- Holds one rear swivel castor of a 49 kg indoor robot above an opening in its bottom plate.
- Datum: the castor's swivel axis at the bottom plate's top face; x forward, z up.
- The castor's 60 x 60 mm plate bolts up against a face at z = 36, with M6 screws at (±24, ±24) put in from below.
- The castor's wheel sweeps a radius of 49 mm; the opening round it is 100 mm across.
- The 4 mm steel bottom plate has M5 threads at x = 75, y = ±20.
- The base's cover stands 31.9 mm behind the axis at the height of the castor's plate.
- Worst load: 240 N upward, 23 mm behind the axis, when the drive wheels lift.
- 30 a year.

The cover leaves no room for a foot behind the castor, so the bridge is a cantilever that reaches back from the front. One strip of S235, 64 mm wide and 5 mm thick, is laser-cut, bent twice and zinc-plated.

The upright starts 51 mm ahead of the axis, just outside the wheel's sweep. The shelf ends 31 mm behind it, 0.9 mm short of the cover.

The weakest section is the foot at its two screw holes. There the moment is 240 N x 98 mm = 23.5 N m on a net 53 x 5 mm, which gives 106 MPa against a yield of 235. In 3 mm sheet the same section would reach 296 MPa and bend. The foot runs on 21 mm past the screws, because that length is the lever that keeps their pull down to about 680 N each.

The castor's M6 holes are tapped in the shelf, so a worn castor unscrews from below.

The model, in CadQuery:

```python
"""Castor bridge. Reaches back over the castor's well. The castor unscrews from below."""

import cadquery as cq

CLEAR = {3: 3.4, 4: 4.5, 5: 5.5, 6: 6.6, 8: 9}
PLATE_T = 4
PLATE_Z = 30
FLOOR_Z = PLATE_Z + PLATE_T
CASTOR_H = 70
BRIDGE_BACK, BRIDGE_REACH, BRIDGE_W, BRIDGE_T, BRIDGE_FOOT = 31, 51, 64, 5, 40  # from the castor's axis

TOP = CASTOR_H - FLOOR_Z  # underside of the bridge's top
OUTER_X = BRIDGE_REACH + BRIDGE_T
END_X = OUTER_X + BRIDGE_FOOT


def bends(*points):
    """Selects the edges along y nearest to these (x, z)."""
    a, b = (cq.selectors.NearestToPointSelector((x, 0, z)) for x, z in points)
    return a + b


# square bends, of a radius of one thickness inside
bridge = (
    cq.Workplane("XZ")
    .polyline([
        (-BRIDGE_BACK, TOP),
        (BRIDGE_REACH, TOP),
        (BRIDGE_REACH, 0),
        (END_X, 0),
        (END_X, BRIDGE_T),
        (OUTER_X, BRIDGE_T),
        (OUTER_X, TOP + BRIDGE_T),
        (-BRIDGE_BACK, TOP + BRIDGE_T),
    ])
    .close()
    .extrude(BRIDGE_W / 2, both=True)
    .edges("|Y").edges(bends((BRIDGE_REACH, TOP), (OUTER_X, BRIDGE_T))).fillet(BRIDGE_T)
    .edges("|Y").edges(bends((BRIDGE_REACH, 0), (OUTER_X, TOP + BRIDGE_T))).fillet(2 * BRIDGE_T)
)

# screw holes in the foot
bridge = (
    bridge.copyWorkplane(cq.Workplane("XY", origin=(OUTER_X + 19, 0, BRIDGE_T)))
    .pushPoints([(0, -20), (0, 20)])
    .hole(CLEAR[5])
)

# castor holes in the top
bridge = (
    bridge.copyWorkplane(cq.Workplane("XY", origin=(0, 0, TOP + BRIDGE_T)))
    .rarray(48, 48, 2, 2)
    .hole(6)
)

result = bridge
```
